In a pneumatic gripper, this piston moves 10.5 mm in a cylinder 35 mm across and 23 mm long, at up to 8 bar on either side, and pulls or pushes a 13 mm steel stem with an M5 thread in its end. A closing spring, 28.5 mm outside with 3 mm wire, presses on the stem side with 190 to 321 N; its other seat lies 13 mm beyond the cylinder's end, and it needs at least 23.5 mm when fully pressed. The piston stops against both ends of the cylinder, several million times, and 400 are needed a year. The cylinder's floor has a recess 28 mm across and 1.4 mm deep, which lets air under the seated piston.

Cylinder length less stroke leaves 12.5 mm for the piston. The spring doesn't fit above that, so it goes inside: a ring-shaped well 10.7 mm deep gives it 23.7 mm with the gripper open.

That leaves a floor of 1.8 mm, the weak section. Gripping a wide workpiece at 8 bar, with the spring near its 321 N, air and spring press about 890 N on the ring outside the 18 mm core. Taken as a cantilever, the floor bends at about 127 MPa, so I choose 7075 rather than a softer aluminium. Outside the well, 1.15 mm remains behind the seal groove.

The stem enters a 13 mm socket 2 mm deep, which centres it, and an M5 screw comes through from behind, with a 1 mm copper washer under its head to seal the hole. Its seat is 6.5 mm deep, so head and washer, 6 mm together, can't strike the cylinder floor. The seal groove squeezes a 2 mm O-ring by 15%. The piston is turned from bar, and the spring's well is milled.

The part in CadQuery (millimetres):

```python
"""Gripper piston, seated on the cylinder's floor with its stem side up; z = 0 lies 4.5 below the cylinder's stem end."""

import cadquery as cq

EDGE = 0.3  # chamfer of the rim on the stem side
LEAD = 0.5  # lead-in at the back, which enters the cylinder first

CUP_TOP = 4.5
CYLINDER_D = 35
STEM_D = 13
PISTON_STROKE = 10.5
PISTON_T = 12.5
PISTON_TOP = CUP_TOP - PISTON_STROKE
CUP_FLOOR = PISTON_TOP - PISTON_T
SPRING_D = 28.5
SPRING_SEAT = CUP_FLOOR + 1.8
STEM_END = PISTON_TOP - 2
PISTON_R, PISTON_SCREW_SEAT = CYLINDER_D / 2 - 0.1, (10, 6.5)
PISTON_PROFILE = [(16, CUP_FLOOR), (16, CUP_FLOOR + 1), (PISTON_R - LEAD, CUP_FLOOR + 1), (PISTON_R, CUP_FLOOR + 1 + LEAD), (PISTON_R, PISTON_TOP - EDGE), (PISTON_R - EDGE, PISTON_TOP)]
PISTON_GROOVE = (PISTON_TOP - 6.5, 2.65, 31.6)
PISTON_WELL = (18, SPRING_D + 0.8)  # the spring's seat: inner and outer diameter
PISTON_HOLE = 5.3


def groove(start, width, floor_d, open_d):
    """A ring about z, from the groove's floor to the diameter at which it is open."""
    return (
        cq.Workplane("XY", origin=(0, 0, start))
        .circle(open_d / 2)
        .circle(floor_d / 2)
        .extrude(width)
    )


result = (
    cq.Workplane("XZ")
    .polyline([*PISTON_PROFILE, (0, PISTON_TOP), (0, CUP_FLOOR)])
    .close()
    .revolve(360, (0, 0, 0), (0, 1, 0))
    .cut(groove(*PISTON_GROOVE, CYLINDER_D))
    .cut(groove(SPRING_SEAT, PISTON_TOP - SPRING_SEAT, *PISTON_WELL))
    .faces(">Z")
    .workplane(origin=(0, 0, PISTON_TOP))
    .circle(STEM_D / 2)
    .cutBlind(STEM_END - PISTON_TOP)
    .faces("<Z")
    .workplane(origin=(0, 0, CUP_FLOOR))
    .cboreHole(PISTON_HOLE, *PISTON_SCREW_SEAT)
)
```
